A robot arm in a classroom stacks and sorts loose blocks with a suction cup. Large blocks lie in a pattern of 54 x 40 mm places and are 12 mm thick. Design the small block: two of them, side by side, fill one such place and must sit level with the large ones, so that a second layer can lie across both.

The cup's rim is 18 mm across and it seals on a 16.4 mm circle when pressed. It holds 16 N. It may land a couple of millimetres off centre. Blocks are set down next to each other without pushing neighbours aside. They get dropped on the floor now and then, and students tell the two kinds apart by colour at a glance. Each station has six, which makes 600 a year.

Half a place is 27 x 40 mm. Taking 0.6 mm off both ways gives a block of 26.4 x 39.4 mm, so neighbours lie with a gap of 0.6 mm. The arm can set one down between others only if it comes down within that 0.6 mm: a block picked up 2 mm off centre and set down by the cup's middle would land 1.4 mm onto its neighbour. So blocks that go between others must be picked up from against a fixed corner, and the set-down point taught with the block on the cup, which cancels the offset. The thickness is 12 mm, the same as the large blocks.

Coloured acrylic sheet comes in that thickness, so the laser only cuts the outline. Cast sheet of 12 mm may be 1.6 mm out either way, though, so two colours could differ by 3.2 mm. To sit level, both kinds must be cut from sheets matched by measured thickness, and each station's blocks gauged to agree within 0.3 mm. The colour goes right through and cannot wear off. The sheet's own smooth face stays on top, where the cup has to seal.

Across the narrow side the 18 mm rim has 4.2 mm to spare on each edge, more than the expected error in landing. The block weighs about 15 g, or 0.15 N, which is nothing to a cup that holds 16 N. The upright corners are rounded to 1 mm.

The part in CadQuery (millimetres):

```python
"""Blue block."""

import cadquery as cq

BLOCK_W = 54
BLOCK_D = 40
BLOCK_T = 12


def rounded_box(w, d, r, z0, z1):
    return (
        cq.Workplane("XY", origin=(0, 0, z0))
        .rect(w, d)
        .extrude(z1 - z0)
        .edges("|Z")
        .fillet(r)
    )


def make_blue_block():
    return rounded_box(BLOCK_W / 2 - 0.6, BLOCK_D - 0.6, 1, 0, BLOCK_T)


result = make_blue_block()
```
